Four small pot magnets work the releases of each circuit breaker, and each needs the fixed pole that closes its can and attracts its plunger: 12,000 a year. Measured inward from the can's open end, a recess of 28 mm bore is 3 mm deep, a bobbin with a bore of about 12.3 mm follows, and the 11.7 mm plunger rests with its end at 18.25 mm and must stop after 6.25 mm of travel; a 3 mm push pin runs through the pole, and a return spring of up to 6 mm outside diameter needs 8 mm of length when the plunger is home. Three magnets stand with this end in a 16.2 mm hole in a 3 mm shelf, and the fourth is upside down with it in a 16.3 mm hole in a 2.5 mm cap.

One turned piece can be the can's lid, the magnet's pole, the spring's seat, the pin's guide and the magnet's locating spigot. It is free-cutting low-carbon steel, which carries the flux and turns quickly at 12,000 a year, and is zinc plated.

- **Flange, 28.03 × 3 mm.** It fills the can's recess and is pressed in with 0.03 mm of interference, so the flux crosses without an air gap.
- **Core, 12 mm across.** It ends 12 mm from the can's end, which is where the plunger has to stop: 18.25 − 6.25.
- **Pocket, 6.5 mm across and 8 mm deep.** The compressed spring disappears into it, so plunger and pole can meet face to face. Little current then holds them together.
- **Bore, 3.2 mm.** Below the pocket it guides the push pin over 6.5 mm.
- **Spigot, 16 × 2.5 mm.** It locates the magnet in the shelf or in the cap, and doesn't stand out of either.

The model, in build123d:

```python
"""Coil pole."""

from math import radians, tan
from build123d import *

ADD = Mode.ADD
CUT = Mode.SUBTRACT
RIGHT = (1, 0, 0)
UP = (0, 0, 1)
ORIGIN = (0, 0)
TIGHT = 0.03
COIL_D = 30
COIL_STROKE = 6.25
COIL_END = 3
COIL_BORE = 12
COIL_NECK_D = 16
COIL_SPIGOT = 2.5
PIN_BORE = 3.2
COIL_SEATS = (4, 12 + COIL_STROKE)


def level(z):
    return Plane.XY.offset(z)


def pegs(plane, d, depth, *centres, draft=0, mode=ADD):
    """Round features from a plane, along its normal (against it for a negative depth), narrowing by the draft."""
    far = d / 2 - abs(depth) * tan(radians(draft))
    with Locations(*[plane.location * Pos(*c, depth / 2) * Rot(180 * (depth < 0), 0, 0) for c in centres]):
        Cone(d / 2, far, abs(depth), mode=mode) if draft else Cylinder(d / 2, abs(depth), mode=mode)


def holes(plane, d, depth, *centres, draft=0):
    pegs(plane, d, depth, *centres, draft=draft, mode=CUT)


def turned(start, *steps, bore=0, edge=0.3, axis=Axis.X):
    """A turned body along an axis from start; each step is (diameter, where it ends). Both ends are chamfered."""
    corners, position = [], start
    for d, end in steps:
        corners += [(position, d / 2), (end, d / 2)]
        position = end
    if edge:
        first, last = corners[0][1], corners[-1][1]
        corners = [(start, first - edge), (start + edge, first), *corners[1:-1], (position - edge, last), (position, last - edge)]
    across = Vector(UP) if axis != Axis.Z else Vector(RIGHT)
    section = Face(Wire.make_polygon([axis.direction * a + across * r for a, r in [(start, bore / 2), *corners, (position, bore / 2)]]))
    revolve(section, axis)


with BuildPart() as pole:
    turned(-COIL_SPIGOT, (COIL_NECK_D, 0), (COIL_D - 2 + TIGHT, COIL_END), (COIL_BORE, COIL_SEATS[1] - COIL_STROKE), bore=PIN_BORE, axis=Axis.Z)
    holes(level(COIL_SEATS[0]), 6.5, 10, ORIGIN)

result = pole.part
```
